Four graphite rings seal an 18 mm valve stem in a 26 mm box. Your part presses them down, and gets drawn further as they settle.

Heights start at the top of the new packing. The box keeps its full bore up to 4.5 mm, and its casting ends at 5.5 mm. Two M10 bolts stand at 27.5 mm either side of the stem, ending at 39 mm; each needs a full nut. At right angles to them, yoke legs leave 44 mm between them. With the valve shut, the stem's thread run-out begins at 24.6 mm, and the part should end below that.

Allow 3 kN in total on the packing, and expect fitters to tighten one nut ahead of the other. Temperature to 225 °C, outside the pressure. Yearly need: 6,000.

Uneven nuts bend this part, so I choose ductile iron over grey. It is sand cast nose down, then the nose is turned and the holes drilled.

The nose is 25.8 mm across, 0.1 mm clear of the box all round, and 13 mm long. With new packing 4.5 mm of it stands in the full bore, and 7.5 mm is left to draw down. The 19 mm bore keeps the iron 0.5 mm off the stem when the part sits level. On new packing, one nut half a turn ahead tips the top by up to 0.36 mm, which still clears; a full turn ahead tips it by over 0.5 mm, and it rubs. Fitters will get that far ahead, so the part as drawn misses the brief. The bore must be opened to 22 mm from the top, 16 mm deep, leaving 19 mm at the packing. The nose binds in the box once it tips 0.2 mm in 4 mm. The top has then moved 1.05 mm, within its new 2 mm gap, and the upper end of the 19 mm bore 0.25 mm, within its 0.5 mm. The flange section beside the wider bore would see 1.5 kN × 20.4 mm / 349 mm³ = 88 MPa, which ductile iron carries. Until the bore is opened, the nuts must be tightened in turn, half a turn at a time.

The flange is an oval, 41 mm wide at the middle to pass between the legs, with 13.5 mm end radii round the 11 mm bolt holes. It is 10.5 mm thick. At 3 kN the section beside the bore sees 1.5 kN × 20.4 mm / 404 mm³ = 76 MPa, without counting the nose. Overall height is 23.5 mm, just under the thread. The top is faced flat for the nuts.

The model, in build123d:

```python
"""Gland."""

from build123d import *

DRAFT = 1
CHAMFER = 0.5
PLAY = 0.1  # between the nose and the box, all round
BOLT_HOLE = 11
GLAND_BOLT_X = 27.5
BOX_D = 26
STEM_HOLE = 19
NOSE_D = BOX_D - 2 * PLAY
NOSE_L, GLAND_T, GLAND_MID_R, GLAND_END_R = 13, 10.5, 20.5, 13.5


def turned(points):
    """A solid of revolution from its half section in the XZ plane; a third number rounds that corner."""
    with BuildPart() as solid:
        with BuildSketch(Plane.XZ) as half:
            Polygon(*[point[:2] for point in points], align=None)
            for x, z, radius in (point for point in points if len(point) == 3):
                fillet(half.vertices().sort_by_distance((x, z))[0], radius)
        revolve()
    return solid.part


def gland_flange(z, thickness):
    """The gland's oval, drafted upward from its underside."""
    with BuildPart() as oval:
        with BuildSketch(Plane.XY.offset(z)):
            flank_r = (GLAND_BOLT_X**2 + GLAND_MID_R**2 - GLAND_END_R**2) / (2 * (GLAND_MID_R - GLAND_END_R))
            x, y, _ = Vector(GLAND_BOLT_X, 0) + Vector(GLAND_BOLT_X, flank_r - GLAND_MID_R).normalized() * GLAND_END_R
            with BuildLine():
                for s in (1, -1):
                    ThreePointArc((x, s * y), (0, s * GLAND_MID_R), (-x, s * y))
                    ThreePointArc((s * x, y), (s * (GLAND_BOLT_X + GLAND_END_R), 0), (s * x, -y))
            make_face()
        extrude(amount=thickness)
        draft(oval.faces().filter_by(GeomType.CYLINDER), Plane.XY.offset(z), 2 * DRAFT)
    return oval.part


r = NOSE_D / 2
with BuildPart() as gland:
    add(gland_flange(NOSE_L, GLAND_T))
    add(turned([(0, 0), (r - CHAMFER, 0), (r, CHAMFER), (r, NOSE_L), (0, NOSE_L)]))
    Hole(STEM_HOLE / 2)
    with PolarLocations(GLAND_BOLT_X, 2):
        Hole(BOLT_HOLE / 2)

result = gland.part
```
